In a PCR instrument three edge-sealed Peltier modules lie in a row between an aluminium block and a heat sink. The block may stand at 4 °C all night, and moist air would then condense on the modules. They have to be shut in all round.

Measured from the middle of the row, the modules cover 107 x 70 mm. The block's flange above them is 118 x 80 mm with 3 mm corners, and the sink reaches beyond it. The clamped gap between block and sink is 3.7 mm. Six leads, 1 mm thick, come out at the rear at half that height and must be sealed too. For that, two of these parts lie one on the other with the leads between them. Also at the rear, four grooves 1.6 mm deep run out through the flange's underside, three of them 2 mm wide and one 5 mm, with three sensors and a thermal fuse glued into them.

The block reaches 99 °C, the sink 80 °C. With two in each instrument we need 3,000 a year.

Moist air must not pass through the seal itself, so it is closed-cell foam, of silicone because of the 99 °C block. Silicone still lets some water vapour through, and the modules' own sealed edges have to keep that out. It is a flat frame, die cut from sheet.

Each frame is 2.5 mm thick. Two make 5 mm, which the 3.7 mm gap squeezes by 26%. Where a 1 mm lead passes, 2.7 mm is left for the same foam, a squeeze of 46%, so it closes round the lead. As the joint lies at the leads' height, they are simply laid in, and nothing has to be threaded or slit.

The outline is that of the flange, 118 x 80 mm with 3 mm corners, so the full width is pressed. In the four grooves the sensors and the fuse, 1.5 mm thick, leave a gap of 3.8 mm, which still squeezes the foam by 24%. In the slits beside them, 0.1 to 0.2 mm wide, the gap is 5.3 mm, more than the foam's 5 mm, so there the glue has to fill the grooves flush. The opening of 108 x 71 mm leaves 0.5 mm round the modules, which keeps foam from getting under them and holding the clamped faces apart. The bands are then 5 mm wide at the ends and 4.5 mm along the sides.

The model, in CadQuery:

```python
"""Module seal."""

import cadquery as cq

WELL_PITCH = 9
BLOCK_R = 3
FLANGE_L = 118
FLANGE_W = 80
MODULE_L = 35
MODULE_W = 70
ZONES = [k * 4 * WELL_PITCH for k in (-1, 0, 1)]
MODULE_SEAL_T, MODULE_ROOM = 2.5, (2 * ZONES[2] + MODULE_L + 1, MODULE_W + 1)  # two frames shut the modules in, the leads between them


def rounded_plate(t, length, width, radius):
    return (
        cq.Workplane("XY")
        .rect(length, width)
        .extrude(t)
        .edges("|Z")
        .fillet(radius)
    )


def foam_frame(t, outside, inside=None):
    """outside and inside: length, width, corner radius."""
    frame = rounded_plate(t, *outside)
    if inside:
        frame = frame.cut(rounded_plate(t, *inside))
    return frame


MODULE_SEAL = (MODULE_SEAL_T, (FLANGE_L, FLANGE_W, BLOCK_R), (*MODULE_ROOM, 1))

result = foam_frame(*MODULE_SEAL)
```
